Twelve of these per motor, 72,000 a year, turn a 230 V drive's current into torque. Each sits on a stator tooth 7.6 mm wide and 50.75 mm long, lined with 0.25 mm paper, between radius 27.4 and 39.6 mm, and turns over end saddles 3.6 mm high with 1.1 mm edges. A 2.2 mm needle lays it through a 3 mm slot mouth and must still pass when the neighbouring coil is full. Four in series make one of three phases; with eight poles and about 0.58 mWb in a tooth, the motor must give 4.74 N m at 12.7 A crest. Both ends leave at the rear, through a 2 mm board whose near face is 13.5 mm beyond the stack.

Turns follow from the torque. With 28 on each tooth a phase has 112, and 1.5 × 4 × 112 × 0.00058 × 12.7 gives about 5 N m, just above the need.

The wire is enamelled copper, 1.0 mm bare. At 9.0 A rms that is 11.4 A/mm², which is high, but the slot has to keep a lane for the needle. Eleven places of 1.05 mm fill the tooth from shoe to slot bottom. The two lower layers use nearly all of them, while the third and fourth keep back toward the slot bottom, where the slot is widest.

The needle lays the wire straight onto its tooth, so there is no separate coil to push through a 3 mm mouth. The first layer bends at the saddle's own edge and each later one a pitch wider. Start and finish both run straight to the rear and stand 1 mm out of the board for soldering.

The part in CadQuery (millimetres):

```python
"""Coil. x runs out along the tooth from the shaft's axis; z runs to the rear from the middle of the stack."""

import math

import cadquery as cq

SHEET = 0.35
SHEETS = 145
STACK_L = SHEET * SHEETS
TOOTH_W = 7.6
SHOE_BACK = 27.4
LINER = 0.25
CUFF = 2.5
CAP_EDGE = 1.1
SADDLE_H = CUFF + CAP_EDGE
POST_H = 13.5
WIRE, WIRE_PITCH, WIRE_PLACES, WIRE_PLAY = 1, 1.05, 11, 0.02  # the pitch is the wire's size over its enamel
BOARD_T = 2
LEAD_L = POST_H + BOARD_T + 1


def coil_corners():
    """Corners of the wire and their radii: 28 turns on a tooth along x. The upper layers keep back from the slot's mouth, which leaves the winding needle, 2.2 across, a lane of 3."""
    last, skin = WIRE_PLACES - 1, WIRE_PLAY + WIRE / 2
    # a turn's place along the tooth, and its layer down one side, up the other and across the rear
    turns = [(n, 0, 0, 0) for n in range(last)] + [(last, 0, 1, 1)] + [(n, 1, 1, 1) for n in range(last - 1, 1, -1)] + [(1, 1, 1, 2)]
    turns += [(n, 2, 2, 2) for n in range(5, last)] + [(last, 2, 3, 3), (last - 1, 3, 3, 3), (last - 2, 3, 3, 3)]
    corners = []
    for place, down, up, across in turns:
        for beside, above, side, end in ((down, down, 1, 1), (down, down, 1, -1), (up, up, -1, -1), (up, across, -1, 1)):
            out, over = skin + beside * WIRE_PITCH, skin + above * WIRE_PITCH
            corners.append(((SHOE_BACK + LINER + skin + place * WIRE_PITCH, side * (TOOTH_W / 2 + LINER + out), end * (STACK_L / 2 + SADDLE_H + over)), CAP_EDGE + out))
    for n in (0, -1):
        corners[n] = ((*corners[n][0][:2], STACK_L / 2 + LEAD_L), 0)
    return corners


def rounded_path(points, radii):
    """Wire through the points, with an arc of its own radius at each inner corner."""
    points = [cq.Vector(*p) for p in points]
    edges, start = [], points[0]
    for before, corner, after, radius in zip(points, points[1:], points[2:], radii):
        back, ahead = (before - corner).normalized(), (after - corner).normalized()
        half = back.getAngle(ahead) / 2
        reach = radius / math.tan(half)
        arc_start, arc_end = corner + back * reach, corner + ahead * reach
        arc_middle = corner + (back + ahead).normalized() * (radius / math.sin(half) - radius)
        edges.append(cq.Edge.makeLine(start, arc_start))
        edges.append(cq.Edge.makeThreePointArc(arc_start, arc_middle, arc_end))
        start = arc_end
    edges.append(cq.Edge.makeLine(start, points[-1]))
    return cq.Wire.assembleEdges(edges)


points, radii = zip(*coil_corners())
path = rounded_path(points, radii[1:-1])

result = cq.Workplane("XY", origin=points[0]).circle(WIRE / 2).sweep(path, transition="transformed")
```
